Each coil of a dry-type transformer, an estimated 58 kg, is lowered loosely over a core leg and then made tight on it from above, at two places in front and two behind. From the leg's centre and the coil's mid-height, the packed leg face lies at 79.5 mm and the coil tube's inner face at 86.5 mm, flat to 52.5 mm either side of the centreline; the tube ends at ±225 mm, and steel clamps close the room at ±260 mm. The gap can be up to 0.5 mm wider after packing, a delivery shock of twice the coil's weight puts 2 × 58 × 9.81 / 2 = 570 N on each place, everything is baked in varnish and belongs to a 220 °C insulation system, and 9600 pieces are needed a year, two to a place.

A loose coil has to become tight between two parallel faces, so two equal wedges work face to face: one is laid on the leg, the other driven down against it.

- **Taper:** 6 mm to 1 mm over 200 mm, or 1 in 40. Together they fill 7 mm with parallel outer faces.
- **Length:** 345 mm. The ramps meet near mid-height, and the driven wedge's parallel part brings its head 30 mm above the tube, within the hammer's reach. Struck flush, it takes up 30 / 40 = 0.75 mm, more than the 0.5 mm error.
- **Width:** 16 mm. The shock presses 570 / (200 × 16) = 0.18 MPa on the ramp.

GPO-3 laminate insulates and takes the varnish, but an ordinary grade does not suit 220 °C, so a certified one must be ordered. The profile is constant across the width, so a router cuts the taper as part of the outline, with no mould.

The part in CadQuery (millimetres):

```python
"""Coil wedge. One of a folding pair. Struck flush with the tube it takes up 0.75, and with a drift 2; if it bites up to 1 early, its head is sawn off.

It is drawn standing on its thin tip at z = 0, with its flat back on x = 0. The driven wedge's back lies on the tube, and once it is tight in a gap of 7 its tip is 90 below the coil's mid-height; the laid wedge stands the other way up, with its back on the leg.
"""

import cadquery as cq

WEDGE_HEEL = 6
WEDGE_TIP = 1
WEDGE_RAMP = 200
WEDGE_LENGTH = 345
WEDGE_WIDTH = 16
thickness = WEDGE_HEEL
ramp = WEDGE_RAMP
length = WEDGE_LENGTH

result = (
    cq.Workplane("XZ")
    .polyline([(0, 0), (WEDGE_TIP, 0), (thickness, ramp), (thickness, length), (0, length)])
    .close()
    .extrude(WEDGE_WIDTH / 2, both=True)
)
```
